The front door of an oil bath swings on two pins and must lift off for cleaning.

- Datum: the top face of a steel hinge block welded to the tank. It has a blind bore of 10 mm, 26 mm deep.
- The door's hinge leaf rests on that face. It is 40 mm high, with a 10 mm bore right through.
- The two hinges are 189 mm apart in height. The door weighs about 12 kg, with its centre 454 mm from the hinge axis.
- It swings 180 degrees by hand, several times a day, wetted by oil and never greased.
- With the door shut, its seal and the oil push it outwards, with up to 330 N at the lower hinge.
- The pin stays in the block when the door is lifted off.
- The blocks are painted before the pins go in.
- 400 a year.

The door's weight pulls each pin sideways with 12 x 9.81 x 454 / 189 = about 280 N. With the door shut, 330 N from seal and oil act square to that on the lower pin, which makes about 430 N. If that acts halfway up the pin, 17.5 mm above the block, the bending stress is 430 x 17.5 / 95 = 79 N/mm². Stainless 304 carries this easily and needs no coating that the leaf would wear off.

The pin is turned in one piece with two fits. The lower 25 mm is 10.04 mm thick and presses into the block, with a tapered lead to start it; the bore keeps 1 mm free beneath. The upper part is 9.9 mm, so the leaf turns with 0.1 mm of play.

It ends 35 mm up, 5 mm inside the leaf, so nothing sticks out. Its tip tapers to 8 mm, which helps to find the bore when the door is hung again.

The model, in CadQuery:

```python
"""Hinge pin."""

import cadquery as cq

HINGE_PIN_D = 10
HINGE_PIN_IN = 25
HINGE_LEAF_H = 40


def turned(points):
    """Revolves an outline of (diameter, z) about z."""
    outline = cq.Workplane("XZ").polyline([(d / 2, z) for d, z in points]).close()
    return outline.revolve(360, (0, 0, 0), (0, 1, 0))


seat, journal, top = HINGE_PIN_D + 0.04, HINGE_PIN_D - 0.1, HINGE_LEAF_H - 5
pin = turned([(0, -HINGE_PIN_IN), (9, -HINGE_PIN_IN), (seat, 2 - HINGE_PIN_IN), (seat, -1), (journal, 0), (journal, top - 2), (8, top), (0, top)])

result = pin
```
